- Job: the face of a desk robot's lift-off hood. It hides the electronics and lets a display and an ultrasonic ranger look out.
- Datum: the panel's lower edge and vertical centre line.
- Side walls: their lips stand 264 mm apart, with room for 5 mm of thickness behind the front face. The hood is 110 mm high.
- Display behind it: bezel 71 x 24 mm, centred 20.5 mm up. The lit area, 65 x 14.5 mm on the same centre, must stay visible.
- Ranger behind it: two cans 16 mm across, 13 mm either side of centre and 66 mm up, each with 13 mm of gauze that needs a clear path.
- Load: its own weight and visitors' fingers.
- Indoors; it should be white without painting, and light.
- One a year.

Nothing pulls on this panel, so it can be the lightest white sheet that keeps its shape: 5 mm foam board with paper on both faces. Every feature is a through cut, so it is made flat with hand tools: a sharp knife along a steel rule for the outline and the window, and a 17 mm hollow punch for the holes. Keep it out of the laser, where the polystyrene core melts back from the paper and can catch fire.

The outline is 264 x 110 mm and fills the space between the side walls' lips, which cover its cut ends. The display window is 72 x 24 mm, centred 19 mm up. It clears the lit area by 3.5 mm at each side, 3.25 above and 6.25 below, and 7 mm of board remains under it.

The ranger gets two 17 mm holes on 26 mm centres. They are 1 mm wider than the cans, so a hood set down slightly off centre still doesn't cover the gauze. Between the holes 9 mm of board is left.

The model, in build123d:

```python
"""Front panel, lying flat: y runs up from the desk, which is SKIRT below the panel's lower edge."""

from build123d import *

WIDTH, HEIGHT, FOAM = 267, 110, 5
LIP = 1.5  # the outer paper and the foam on it, which a side panel keeps beside its rebates
SKIRT = 10  # the hood's lower edge above the desk
MOUTH_W, MOUTH_H, MOUTH_Z = 72, 24, 29
NOSTRIL_D, NOSTRIL_PITCH, NOSE_Z = 17, 26, 76
SIDES = (-1, 1)
NOSTRILS = [(way * NOSTRIL_PITCH / 2, NOSE_Z) for way in SIDES]

with BuildPart() as panel:
    with BuildSketch():
        with Locations((0, SKIRT + HEIGHT / 2)):
            Rectangle(WIDTH - 2 * LIP, HEIGHT)
        with Locations((0, MOUTH_Z)):
            Rectangle(MOUTH_W, MOUTH_H, mode=Mode.SUBTRACT)
        with Locations(NOSTRILS):
            Circle(NOSTRIL_D / 2, mode=Mode.SUBTRACT)
    extrude(amount=FOAM)

result = panel.part
```
